The front of a robot's drip pan stands on a thin upright stay made of two M4 threaded rods in line. Their facing ends are 17.5 mm apart, and one part must join them, so that a fitter can set the pan's height by a few millimetres and then lock it with an M4 nut at each end. The lower rod is screwed into a boss on the robot's head, which is open below, and the upper one 8 mm into a block under the pan; both have right-hand threads and lock nuts there too. The stay carries about 10 N. It stands in the open, where water, slurry and dilute cleaners run down it, and the fitter has only spanners. One goes into each robot, which makes 200 a year.

A long nut does the job. Hexagon bar of 304, 7 mm across flats, is faced, drilled and tapped from both ends. The flats are those of an M4 nut, so one size of spanner serves coupler and lock nuts, and the hexagon needs no milling.

It is 48 mm long. The gap between the rods takes 17.5 mm, which leaves about 15 mm of each rod inside, nearly four diameters of thread and far more than 10 N needs. Each end is threaded 18 mm deep, so either rod can go in another 2.5 to 3 mm when the pan is levelled.

Both its threads are right-handed, like those in boss and block, so turning the coupler or a rod in place doesn't move the pan. To level it, the fitter frees the nuts at boss and block, and with the coupler locked to both rods turns the whole stay down through the boss until it leaves the block. Then the rods are reset in the coupler and locked, the pan is held at its new height, and the stay is turned up into the block again. The height goes in steps of one pitch, 0.7 mm.

The core hole runs right through, which saves judging two blind depths.

CAD program (build123d, mm):

```python
"""Stay coupler."""

from build123d import *

PITCH = {2: 0.4, 2.5: 0.45, 3: 0.5, 4: 0.7, 5: 0.8, 6: 1, 10: 1}
NUT_FLATS = {2.5: 5, 4: 7}
COUPLER_L = 48
COUPLER_THREAD = 18
UP = (0, 0, 1)
DOWN = (0, 0, -1)
STAND, HANG = (Align.CENTER, Align.CENTER, Align.MIN), (Align.CENTER, Align.CENTER, Align.MAX)
CUT = Mode.SUBTRACT


def seat(point, way):
    """A place on a face, with its z pointing out of the metal."""
    return Location(Plane(origin=point, z_dir=way))


def on(points, z, way=UP):
    return [seat((x, y, z), way) for x, y in points]


def disc(d, z0, z1, at=((0, 0),), mode=Mode.ADD):
    with Locations(*[(x, y, z0) for x, y in at]):
        Cylinder(d / 2, z1 - z0, align=STAND, mode=mode)


def pad(outline, z0, z1, mode=Mode.ADD):
    extrude(Pos(0, 0, z0) * outline, z1 - z0, dir=UP, mode=mode)


def hexagon(flats):
    with BuildSketch() as outline:
        RegularPolygon(flats / 2, 6, major_radius=False)
    return outline.sketch


def drill(seats, d, depth, point=False):
    with Locations(*seats):
        Cylinder(d / 2, depth, align=HANG, mode=CUT)
        if point:
            with Locations((0, 0, -depth)):
                Cone(0, d / 2, 0.3 * d, align=HANG, mode=CUT)


with BuildPart() as coupler:
    pad(hexagon(NUT_FLATS[4]), 0, COUPLER_L)
    disc(4 - PITCH[4], 0, COUPLER_L, mode=CUT)
    drill(on([(0, 0)], 0, DOWN) + on([(0, 0)], COUPLER_L), 4, COUPLER_THREAD)

result = coupler.part
```
